Needed: something to firm up the narrow end of a knit forearm sleeve, so that it neither rolls up nor creeps along the arm.

- The sleeve's end is 161.5 mm round as cut and widens by 0.59 mm for each millimetre up the arm. Its edge slants back 22 degrees toward the underside.
- A woven liner already lines the back of the arm inside the sleeve: an arc of 34 mm radius to 30 degrees each side, and 12 mm beyond. The two must not overlap, or the skin feels a ridge.
- A lengthwise seam runs along the middle of the underside.
- Outside the knit, two woven wings close round the underside by hook and loop. They start 7 mm from the sleeve's end and close on the same range of wrists.
- The end has to pass over the hand, then sit on wrists from 153 to 187 mm round.
- 20 a year, worn against the skin.

A second layer of stretchy knit does this without an elastic band. It doubles the sleeve's pull where the arm is thinnest, yet still opens over the hand. On wrists under about 160 mm it lies slack. There the wings keep the sleeve from creeping, but the 7 mm of facing beyond them hangs loose and can roll up. For a wearer with so thin a wrist, take the sleeve's end in by 16 mm at the lengthwise seam, to 145 mm round, and shorten the facing by as much before it is sewn in. Woven cloth would stop the end from stretching.

The facing is 12 mm wide at the liner's edges and 13.6 mm at the middle of the underside, measured lengthwise on the cloth, and both its edges follow the 22 degree slant. Because the sleeve tapers, a straight strip would pucker, so the piece is cut as a curve that lies flat against the inside. It is laser cut from 0.4 mm knit.

It starts at one edge of the liner, runs round the underside and ends at the other edge, with a gap of 0.4 mm at each. The skin therefore meets a single lining nearly all the way round, and no overlap. On its way it crosses the lengthwise seam unbroken and covers the seam's end.

The part in build123d (millimetres):

```python
"""Wrist cuff."""

from functools import cache
from math import cos, radians, sin, tan
from build123d import *

CLOTH = 0.4
SLEEVE_LENGTH = 185
ARM_ENDS = (-5, SLEEVE_LENGTH + 5)  # the arm's form runs on past both edges
WRIST_WIDTH, ELBOW_WIDTH = 62, 96  # of the arm that it fits
WRIST_GIRTH, ELBOW_GIRTH = 170, 285  # of that arm
UNDERSIZE = 0.05
WRIST_SLANT, ELBOW_SLANT = 22, 8  # both ends are cut back toward the underside
BACK_R, BACK_ANGLE = 34, 30  # the arc over the back of the arm
BAND = 12  # the flat strip beyond the arc on each side
FLANK_ANGLE = 60  # where the flank turns into the underside
WRIST_CUFF = 12
SEAM_GAP = 0.4
SIDES = (1, -1)


def on_band(x, side, run, lift=0):
    """A place on a flat band, run beyond the arc's end and lift above the sleeve; its z is the band's normal."""
    return Pos(x, 0, -BACK_R) * Rot(-side * BACK_ANGLE, 0, 0) * Pos(0, side * run, BACK_R + lift)


SHOULDER = on_band(0, 1, BAND).position


def in_section(side, run, lift):
    """A place on a flat band, in a section across the arm."""
    return tuple(on_band(0, side, run, lift).position)[1:]


def back_arc(lift):
    """The circular arc from one band to the other, drawn by its tangents."""
    lean = cos(radians(BACK_ANGLE))
    return Edge.make_bezier(in_section(1, 0, lift), (0, (BACK_R + lift) / lean - BACK_R), in_section(-1, 0, lift), weights=[1, lean, 1])


def taper(x, wrist, elbow):
    return wrist + (elbow - wrist) * x / SLEEVE_LENGTH


def on_arc(centre, radius, angle, side=1):
    """The point of an arc in a section whose normal stands at angle from the back of the arm."""
    return side * (centre[0] + radius * sin(radians(angle))), centre[1] + radius * cos(radians(angle))


def flank(x):
    """Centre and radius of the flank at x, which follow from the arm's width."""
    radius = (taper(x, WRIST_WIDTH, ELBOW_WIDTH) / 2 - SHOULDER.Y) / (1 - sin(radians(BACK_ANGLE)))
    return on_arc((SHOULDER.Y, SHOULDER.Z), -radius, BACK_ANGLE), radius


def cut_girth(x):
    return (1 - UNDERSIZE) * taper(x, WRIST_GIRTH, ELBOW_GIRTH)


def belly(x, drop=0):
    """Centre and radius of the arc that, with the flat underside, takes what the back leaves of the cut girth.
    A layer that lies over others leaves the flank at the same place, and passes drop further down."""
    centre, radius = flank(x)
    start = on_arc(centre, radius, FLANK_ANGLE)
    left = cut_girth(x) / 2 - BACK_R * radians(BACK_ANGLE) - BAND - radius * radians(FLANK_ANGLE - BACK_ANGLE)
    radius = (left - start[0]) / (radians(180 - FLANK_ANGLE) - sin(radians(FLANK_ANGLE))) + drop / (1 + cos(radians(FLANK_ANGLE)))
    return on_arc(start, -radius, FLANK_ANGLE), radius


def arc_points(arc, lift, start, end, side):
    """Both ends and the middle of a stretch of flank or belly, lift above it."""
    centre, radius = arc
    return [on_arc(centre, radius + lift, angle, side) for angle in (start, (start + end) / 2, end)]


@cache
def sleeve_form(lift, drop=0):
    """All that lies within lift of the sleeve's outer face."""
    with BuildPart() as form:
        for x in ARM_ENDS:
            with BuildSketch(Plane.YZ.offset(x)):
                with BuildLine():
                    add(back_arc(lift))
                    for side in SIDES:
                        Line(in_section(side, 0, lift), in_section(side, BAND, lift))
                        ThreePointArc(arc_points(flank(x), lift, BACK_ANGLE, FLANK_ANGLE, side))
                        ThreePointArc(arc_points(belly(x, drop), lift, FLANK_ANGLE, 180, side))
                    Line([arc_points(belly(x, drop), lift, FLANK_ANGLE, 180, side)[-1] for side in SIDES])
                make_face()
        loft(ruled=True)
    return form.part


def between(start=(0, WRIST_SLANT), end=(SLEEVE_LENGTH, -ELBOW_SLANT)):
    """The room between two slanted cuts, each given by its x on the back of the arm and its slant; the sleeve's ends, if left out."""
    top, bottom = 20, -100
    corner = lambda cut, z: (cut[0] - z * tan(radians(cut[1])), z)
    with BuildPart() as room:
        with BuildSketch(Plane.XZ):
            Polygon(corner(start, top), corner(start, bottom), corner(end, bottom), corner(end, top), align=None)
        extrude(amount=80, both=True)
    return room.part


@cache
def layer(low, high, run=20, ends=ARM_ENDS):
    """A layer over the back of the arm, from low to high above the sleeve, that reaches run along both bands."""
    with BuildPart() as sheet:
        with BuildSketch(Plane.YZ.offset(ends[0])):
            with BuildLine():
                add([back_arc(low), back_arc(high)])
                for side in SIDES:
                    Polyline(in_section(side, 0, low), in_section(side, run, low), in_section(side, run, high), in_section(side, 0, high))
            make_face()
        extrude(amount=ends[1] - ends[0])
    return sheet.part


room = between(end=(WRIST_CUFF, WRIST_SLANT))

with BuildPart() as facing:
    add(sleeve_form(-CLOTH))
    add(sleeve_form(-2 * CLOTH), mode=Mode.SUBTRACT)
    add(room, mode=Mode.INTERSECT)
    add(layer(-4, 2, BAND + SEAM_GAP), mode=Mode.SUBTRACT)

result = facing.part
```
